Three 10 kV supply cables end at the front of our indoor transformer, each on an M12 stud. Design the insulator that carries one stud.

Its foot stands on an earthed steel tab, 36 mm wide, and screws onto an M12 stud already fixed there. The live stud is in line with it at the other end. Bare live metal must stay at least 120 mm from the frame. Both studs screw into brass inserts, 22 mm across and 36 mm long, which the insulator has to hold flush with its ends against pull and twist. Fitters tighten it with a spanner.

The room is dry and locked, at up to 40 °C, but dust will settle. The impulse level is 75 kV. Posts are 410 mm apart, and the push between them in a short circuit is below 1 N. The site hasn't stated a cable pull, so tell us what a pull across the stud does. Yearly need: 900.

The post is epoxy, gelled under pressure round its two inserts, so insulation and threads come out of one mould. Its length is the 120 mm that live metal must keep from the frame. Between the inserts 48 mm of solid resin remains.

The body is 56 mm across. Nine round-bottomed grooves, 5 mm wide and 5 mm deep at 10 mm pitch, add about 55 mm to the path along its side, which helps when dust lies on it. The edges of the ribs are rounded by 2 mm.

At the bottom of a groove the body is 46 mm across. A pull of 100 N across the stud, 113 mm from the lowest groove, gives 100 × 113 / 9,060 = 1.2 MPa there, counting only the resin round the insert.

The last 18 mm at the live end has six flats, 50 mm across, for the spanner. A plain round post would have to be gripped by its ribs. The room for each insert follows its groove, which keys it against pull.

The model, in OpenSCAD:

```openscad
// Post insulator. A post on z = 0 with round-bottomed grooves and the room for an insert at each end.

$fn = 96;
eps = 0.01;

POST_INSERT = [22, 36];  // outside, length
INSERT_R = 2;
GROOVE_R = 2;
GROOVE_DEPTH = 1.5;
GROOVE_AT = 8;  // from the buried end

POST_D = 56;
POST_L = 120;
POST_HEX = 50;
POST_HEX_L = 18;
POST_GROOVES = 9;
POST_RIB_PITCH = 10;
POST_GROOVE_W = 5;
POST_GROOVE_DEPTH = 5;
POST_FOOT = 14;
POST_RIB_R = 2;

// An insert's outside, its face on z = 0. A knurl and a groove key it in the resin; its buried edge is rounded against discharge.
// It stands eps proud of its face, to cut the post open.
module insert_body(outside, length) {
    // The knurl is drawn plain
    rotate_extrude()
        difference() {
            hull() {
                translate([0, -length])
                    square([outside / 2 - INSERT_R, length + eps]);
                translate([0, INSERT_R - length])
                    square([outside / 2, length - INSERT_R + eps]);
                translate([outside / 2 - INSERT_R, INSERT_R - length])
                    circle(INSERT_R);
            }
            translate([outside / 2 + GROOVE_R - GROOVE_DEPTH, GROOVE_AT - length])
                circle(GROOVE_R);
        }
}

module groove() {
    hull()
        for (side = [-1, 1])
            translate([side * (POST_GROOVE_DEPTH - POST_GROOVE_W / 2), 0])
                circle(d = POST_GROOVE_W);
}

module post_profile() {
    intersection() {
        // The profile runs past the axis, so that only its outer corners are rounded
        offset(r = POST_RIB_R) offset(delta = -POST_RIB_R)
            difference() {
                translate([-POST_D / 2, 0])
                    square([POST_D, POST_L]);
                for (k = [0 : POST_GROOVES - 1])
                    translate([POST_D / 2, POST_FOOT + k * POST_RIB_PITCH])
                        groove();
            }
        translate([0, -1])
            square([POST_D, POST_L + 2]);
    }
}

difference() {
    rotate_extrude()
        post_profile();

    translate([0, 0, POST_L])
        insert_body(POST_INSERT[0], POST_INSERT[1]);
    rotate([180, 0, 0])
        insert_body(POST_INSERT[0], POST_INSERT[1]);

    // spanner flats
    translate([0, 0, POST_L - POST_HEX_L])
        linear_extrude(POST_HEX_L + eps)
            difference() {
                circle(POST_D);
                circle(POST_HEX / 2 / cos(30), $fn = 6);
            }
}
```
